- Purpose: close the inboard end of an undriven wheel's bearing housing, and keep the bearings from moving inboard.
- Datum: the housing's flat inboard face, 66 mm square with 7 mm corners.
- In that face is a recess 50.05 mm across and 3 mm deep. At its bottom begins a bearing whose outer ring is 47 mm across.
- The turning axle's end stands 1 mm out of the face. A circlip 24.5 mm across turns with it inside the recess.
- Four M5 screws, 55 mm long under the head, come through 46 mm of housing on a 70 mm circle, at 45° to the square's sides.
- Load: 810 N inboard when the wheel is struck from the side.
- Road spray and dirt.
- 400 are needed a year.

The screws arrive from the far side with 55 − 46 = 9 mm to spare, so the cover itself carries the threads. A 10 mm plate of 6061-T6 takes all nine, and no loose nuts are needed. The side blow is about 200 N a screw.

I mill it from plate in two set-ups, 66 mm square with 7 mm corners, so it ends flush with the housing. A boss 50 mm across and 3 high centres it in the recess. A 41 mm pocket leaves the boss as a rim, which meets only the bearing's outer ring and clears the circlip.

The pocket is 6 mm deep from the rim's top, so it goes 3 mm below the housing's face. The axle's end turns 2 mm clear of its floor, and 7 mm of plate remain there. Paint protects the outside. Metal on metal alone, the joint would let spray creep between the faces to the bearing. So the cover is fitted with a thin, unbroken bead of silicone liquid gasket on its face, round the boss and inside the four screws, where there are 7 mm of flat for it. There it also stops water that follows the screws' threads. The screws are tightened while the bead is wet, so that it spreads to a film and doesn't hold the rim off the bearing. Each time the cover comes off, both faces are cleaned and get a new bead.

CAD program (OpenSCAD, mm):

```openscad
// Bearing cover.

$fn = 96;

ARM_HEAD = 66;
PILOT_D = 50;
PILOT_H = 3;
FLANGE_PCD = 70;
COVER_T = 10;
eps = 0.01;

module rounded_square(size, radius) {
    offset(r = radius)
        square(size - 2 * radius, center = true);
}

module flange_screws() {
    for (k = [0 : 3])
        rotate([0, 0, 45 + 90 * k])
            translate([FLANGE_PCD / 2, 0, 0])
                children();
}

// fitted with a bead of silicone liquid gasket round the boss, inside the screws
module bearing_cover() {
    difference() {
        union() {
            translate([0, 0, -COVER_T])
                linear_extrude(height = COVER_T)
                    rounded_square(ARM_HEAD, 7);
            translate([0, 0, -eps])
                cylinder(d = PILOT_D, h = PILOT_H + eps);
        }
        translate([0, 0, PILOT_H - 6])
            cylinder(d = 41, h = 6 + eps);
        flange_screws()
            translate([0, 0, -COVER_T - eps])
                cylinder(d = 5, h = COVER_T + 2 * eps);
    }
}

bearing_cover();
```
